A driverless carrier has a rear axle that rocks 1.5 degrees either way about its long axis. This part is one side of the rocking cradle and holds a wheel drive. Datum: x along the vehicle, z up from the floor.

- Room: an opening in the frame's wall, x 116 to 269, roof at z 149.6. The part lies in the plane of that wall, which is 8 mm thick, and its top is the rocking stop. The rocking axis runs along the vehicle's middle at z 90; the part's faces are 131 and 139 mm from it.
- Drive: axis at x 203, z 90; pilot 72 mm; M6 threads on an 88 mm circle at 0, 60, 90, 120 and 180 degrees, upper half. It must go in from below.
- Two cross beams, 10 mm thick, at x 123 and 262: M5 threads at z 61 and 109, a 5 mm dowel at z 85.
- A pan underneath, at z 37: M4 screws at x 140 and 247.
- Toward the rear the vehicle's underside slopes up, from z 33 at x 260 to z 63 at x 285. The part must stay above that slope.
- Load: 1.6 kN upward, 53 mm outboard of the part's middle; drive torque 63 N m, with an outward thrust of 700 N at floor level.
- 200 a year.

The part is flat, and only the drive's seat and the two dowel holes must be accurate. So I laser-cut it from 8 mm 6061-T6, mill the seat and drill the rest in a jig that locates on the seat; the dowel holes are reamed in the same jig.

The drive must enter from below, so the seat is a slot: round at the top, and widening from 72 to 76 mm at the mouth. Wheel load pushes the pilot into the round end, at only 1600 / (72 x 8) = 2.8 MPa.

Overhang and thrust make 1600 x 0.053 + 700 x 0.09 = 148 N m, which pulls the drive's flange off at the top, where the screws are. Even one M6 alone, 44 mm above the axis, would see 3.4 kN.

At axle height the legs beside the slot are 49 and 28 mm wide. The pan ties their feet through two threads in the lower edge.

The top lies at z 146. That leaves 3.6 mm to the roof, which closes at 1.5 degrees, since 139 x sin 1.5° = 3.6. The ends keep 2 mm from the opening.

The part in build123d (millimetres):

```python
"""Cradle cheek. Carries a rear drive module, in the plane of the wall."""

import functools
from typing import NamedTuple
from build123d import *

REAR_AXLE = 203
WHEEL_R = 90
MOUNT_D = 72
MOUNT_PCD = 88
MOUNT_ANGLES, MOUNT_MOUTH = (0, 60, 90, 120, 180), 76  # the seat is open below
BOTTOM, FLOOR_T = 33, 4
FLOOR_TOP = BOTTOM + FLOOR_T
WALL_T = 8
WEB_T = 10  # thickness of the cross beams
DOWEL_D = 5
CHEEK_ENDS = (118, 267)
CHEEK_TOP = 146
CHEEK_CHAMFER = 13
CHEEK_SCREWS_X = (140, 247)  # for the rear pan
BEAM_Z, BEAM_SCREWS_Z = (52, 118), (61, 109)
PITCH = {3: 0.5, 4: 0.7, 5: 0.8, 6: 1, 7: 1, 8: 1.25, 12: 1.5, 20: 1.5, 23: 1}
CLEAR = {3: 3.4, 4: 4.5, 5: 5.5, 6: 6.6, 8: 9}
SINK = {3: 6.72, 4: 8.96, 5: 11.2, 8: 17.92}
LEAD_IN = 0.4
Y = Vector(0, 1, 0)
Z = Vector(0, 0, 1)


class Bore(NamedTuple):
    """A drilled hole. kind: plain, clear (for a screw), sunk, tap, ream, or seat (reamed, with a lead-in); depth: the wall that it passes, or the useful depth of a blind one."""
    kind: str
    size: float
    at: Vector
    along: Vector
    depth: float
    blind: bool

    @property
    def drill(self):
        return {"plain": self.size, "tap": round((self.size - PITCH.get(self.size, 0)) * 10 + 0.01) / 10, "ream": self.size - 0.2, "seat": self.size - 0.2}.get(self.kind) or CLEAR[self.size]

    @property
    def sink(self):
        return {"sunk": SINK.get(self.size), "seat": self.size + 2 * LEAD_IN}.get(self.kind)

    @property
    def drill_depth(self):
        return self.depth + self.blind * {"tap": 3 * PITCH.get(self.size, 0), "ream": 0.5, "seat": 0.5}.get(self.kind, 0)

    @property
    def mouth(self):
        return Location(Plane(self.at, z_dir=-self.along))


def bores(kind, size, points, along, depth, blind=False):
    return [Bore(kind, size, Vector(p), along, depth, blind) for p in points]


def drilled(table):
    """What the holes of a table take away; threads are drawn at their major diameter."""
    tools = []
    for hole in (h for group in table.values() for h in group):
        r = (hole.size if hole.kind in ("tap", "ream", "seat") else hole.drill) / 2
        side = [(r, 0), (r, -hole.depth)]
        if hole.sink:
            side[:1] = [(hole.sink / 2, 0), (r, r - hole.sink / 2)]
        if hole.blind and hole.drill_depth > hole.depth:
            side += [(hole.drill / 2, -hole.depth), (hole.drill / 2, -hole.drill_depth)]
        tools.append(turned(((0, 0), *side, (0, -hole.drill_depth - hole.blind * 0.3 * hole.drill))).moved(hole.mouth))
    return tools


def broken(points):
    """An outline whose corners (a, b, chamfer) are chamfered."""
    out = []
    for k, (a, b, *size) in enumerate(points):
        for other in (points[k - 1], points[(k + 1) % len(points)]) if size else [None]:
            p = Vector(a, b) + ((Vector(*other[:2]) - Vector(a, b)).normalized() * size[0] if size else Vector())
            out.append((round(p.X, 4), round(p.Y, 4)))
    return out


def outline(points, plane=Plane.XY):
    """A sketch through points; a corner (a, b, radius) is rounded."""
    with BuildSketch(plane) as sketch:
        with BuildLine():
            Polyline(*[p[:2] for p in points], close=True)
        make_face()
        for a, b, radius in (p for p in points if len(p) == 3):
            fillet(sketch.vertices().sort_by_distance((a, b, 0))[0], radius)
    return sketch.sketch


@functools.cache
def turned(section):
    """The body of revolution about z of a section (r, z[, chamfer])."""
    with BuildPart() as body:
        revolve(outline(broken(section), Plane.XZ), axis=Axis.Z)
    return body.part


MOUNT_PATTERN = [Vector(MOUNT_PCD / 2, 0).rotate(Axis.Z, angle) for angle in MOUNT_ANGLES]
BEAMS = (CHEEK_ENDS[0] + WEB_T / 2, CHEEK_ENDS[1] - WEB_T / 2)


def through_wall(kind, size, pattern):
    return bores(kind, size, [(x, WALL_T / 2, z) for x, z in pattern], -Y, WALL_T)


def module_holes(axle_x):
    return through_wall("clear", 6, [(axle_x + p.X, WHEEL_R + p.Y) for p in MOUNT_PATTERN])


def module_slot(axle_x, stock):
    """The load presses a drive module into the round end of its slot."""
    with BuildSketch(Plane.XZ) as slot:
        with Locations((axle_x, WHEEL_R)):
            Circle(MOUNT_D / 2 - stock)
            Polygon((MOUNT_D / 2, 0), (-MOUNT_D / 2, 0), (-MOUNT_MOUTH / 2, FLOOR_TOP - WHEEL_R), (MOUNT_MOUTH / 2, FLOOR_TOP - WHEEL_R), align=None)
    return slot.sketch


BEAM_MIDDLE = sum(BEAM_Z) / 2
CHEEK_HOLES = {"module": module_holes(REAR_AXLE),
               "beams": through_wall("clear", 5, [(x, z) for x in BEAMS for z in BEAM_SCREWS_Z]),
               "dowels": through_wall("ream", DOWEL_D, [(x, BEAM_MIDDLE) for x in BEAMS])}
CHEEK_EDGE_HOLES = {"pan": bores("tap", 4, [(x, 0, FLOOR_TOP) for x in CHEEK_SCREWS_X], Z, 9, True)}
stock = 0

x0, x1 = CHEEK_ENDS
shape = [(x0, FLOOR_TOP, 2), (x1 - CHEEK_CHAMFER, FLOOR_TOP), (x1, BEAM_Z[0], 2), (x1, CHEEK_TOP, 6), (x0, CHEEK_TOP, 6)]
with BuildPart() as cheek:
    extrude(outline(shape, Plane.XZ), amount=WALL_T / 2, both=True)
    extrude(module_slot(REAR_AXLE, stock), amount=WALL_T, both=True, mode=Mode.SUBTRACT)
    add(drilled(CHEEK_HOLES | CHEEK_EDGE_HOLES), mode=Mode.SUBTRACT)

result = cheek.part
```
